Design the gear that turns a reducer's crankshaft; three identical cranks share one pinion and must stay in step. Distances run forward from the gear's rear face.

The pinion has 12 teeth, module 1.75, 20°, profile shift +0.5, tips 25.9, teeth thinned by 0.05. It lies 42 mm from the crank's axis and covers -3 to 7. The ratio is 3:1. The gear turns in a 69 mm pocket.

The crank's end is a spline, 14 across, ten teeth of module 1.25, 20°, profile shift +0.8, teeth thinned by 0.015, with a dot on the tooth above its front throw. Gears and cranks are paired by grade after hardening. Two circlips 1 mm thick hold the gear, at -1 to 0 and 5.5 to 6.5; they reach 21 mm across. Torque is 8.1 N m, about 40 in a crash, in grease. 18,000 a year.

Thirty-six teeth with a shift of -0.5 fit the pinion on its 42 mm centres. The tips come to 64.75, which leaves 2 mm to the pocket wall.

The face is 7 wide, but the circlips leave only 5.5 at the bore. A dish 1.5 deep and 26 across at its floor takes the front circlip, so the teeth keep their full width. Tooth load is 8.1 / 0.0315 = 257 N.

Ten spline positions against 36 teeth give only two in which all three gears mesh alike. So a dot on the dish floor is set to meet the crank's dot. A 3 mm hole in the back, on the same line, clocks the gear for broaching and hobbing.

Carburised 16MnCr5 gives hard teeth on a tough body. The blank is forged, the spline broached and the teeth hobbed, all quick at this volume. A small cone at the back of the bore leads it onto the crank.

CAD program (FreeCAD, mm):

```python
"""Spur gear."""

import FreeCAD as App
import Part
from FreeCAD import Vector
from math import acos, cos, degrees, pi, radians, sin, tan

EDGE = 0.5
JIG_DRILL_POINT = 118
MODULE, PRESSURE_ANGLE, BACKLASH = 1.75, 20, 0.05
GEAR_TEETH = 36
GEAR_SHIFT = -0.5
GEAR_W = 7
GEAR_D = MODULE * (GEAR_TEETH + 2 + 2 * GEAR_SHIFT)
DISH_D, DISH_DEEP = 26, 1.5
SPLINE_D = 14
SPLINE_TEETH = 10
SPLINE_MODULE = 1.25
SPLINE_SHIFT = 0.8
SPLINE_BORE, SPLINE_TIP_ROOM = 11.9, 0.3
SPLINE_MOUTH = 14.5                                 # lead-in on the gear's back
DOT_D = 1.2
DOT_DEEP = 0.2
GEAR_DOT_R = 8.2                                    # meets the crank's dot; the circlip then covers it
TIMING_D, TIMING_DEEP, TIMING_R = 3, 3, 20          # a pin in the gear's back clocks it on broach, hob and assembly tray


def polar(r, angle):
    return Vector(r * cos(radians(angle)), r * sin(radians(angle)), 0)


def point_length(d, angle):
    return d / 2 / tan(radians(angle / 2))


def timing_hole(d, deep):
    """The room that a jig drill leaves below z = 0."""
    point = point_length(d, JIG_DRILL_POINT)
    room = Part.makeCylinder(d / 2, deep, Vector(0, 0, -deep))
    return room.fuse(Part.makeCone(0, d / 2, point, Vector(0, 0, -deep - point)))


def arc(start, middle, end):
    return Part.Arc(start, middle, end).toShape()


def tangent_arc(start, end, tangent):
    """The arc from start to end that leaves start along the unit vector tangent."""
    chord = end - start
    toward_middle = tangent + chord / chord.Length
    middle = start + toward_middle * (chord.Length / toward_middle.Length ** 2)
    return arc(start, middle, end)


def involute_outline(module, teeth, shift, backlash, tip_d, root_d=None):
    """Involute teeth with rounded roots, the first on +x."""
    angle = radians(PRESSURE_ANGLE)
    base, tip = module * teeth / 2 * cos(angle), tip_d / 2
    root = root_d / 2 if root_d else module * (teeth / 2 - 1.25 + shift)
    at_base = (pi / 2 + 2 * shift * tan(angle) - backlash / module) / teeth + tan(angle) - angle
    foot = max(base, root)
    radii = [foot + (tip - foot) * (k / 5) ** 1.5 for k in range(6)]
    halves = [degrees(at_base - tan(acos(base / r)) + acos(base / r)) for r in radii]
    step, at_root = 360 / teeth, halves[0] + degrees((foot - root) / 2 / root)
    edges = []
    for a in (k * step for k in range(teeth)):
        for side in (-1, 1):
            flank = Part.BSplineCurve()
            flank.interpolate([polar(r, a + side * half) for r, half in zip(radii, halves)])
            edges.append(flank.toShape())
            if root < base:
                edges.append(tangent_arc(polar(base, a + side * halves[0]), polar(root, a + side * at_root), polar(-1, a + side * halves[0])))
        edges.append(arc(polar(tip, a - halves[-1]), polar(tip, a), polar(tip, a + halves[-1])))
        edges.append(arc(polar(root, a + at_root), polar(root, a + step / 2), polar(root, a + step - at_root)))
    return Part.Face(Part.Wire(Part.sortEdges(edges)[0]))


def spline_hole():
    return involute_outline(SPLINE_MODULE, SPLINE_TEETH, SPLINE_SHIFT, 0, SPLINE_D + SPLINE_TIP_ROOM, SPLINE_BORE)


gear = involute_outline(MODULE, GEAR_TEETH, GEAR_SHIFT, BACKLASH, GEAR_D).extrude(Vector(0, 0, GEAR_W))
gear = gear.cut(Part.makeCone(DISH_D / 2, DISH_D / 2 + DISH_DEEP, DISH_DEEP, Vector(0, 0, GEAR_W - DISH_DEEP)))
gear = gear.cut(Part.makeCone(SPLINE_MOUTH / 2, SPLINE_BORE / 2, EDGE))
gear = gear.cut(spline_hole().extrude(Vector(0, 0, GEAR_W)))
# Timing: dot and hole lie on the line through the middle of a gear tooth and of a gap in the spline
dot = timing_hole(DOT_D, DOT_DEEP).translated(Vector(GEAR_DOT_R, 0, GEAR_W - DISH_DEEP))
gear = gear.cut(dot)
pin_hole = timing_hole(TIMING_D, TIMING_DEEP).rotated(Vector(0, 0, 0), Vector(1, 0, 0), 180)
gear = gear.cut(pin_hole.translated(Vector(TIMING_R, 0, 0)))

result = gear
Part.show(result)
```
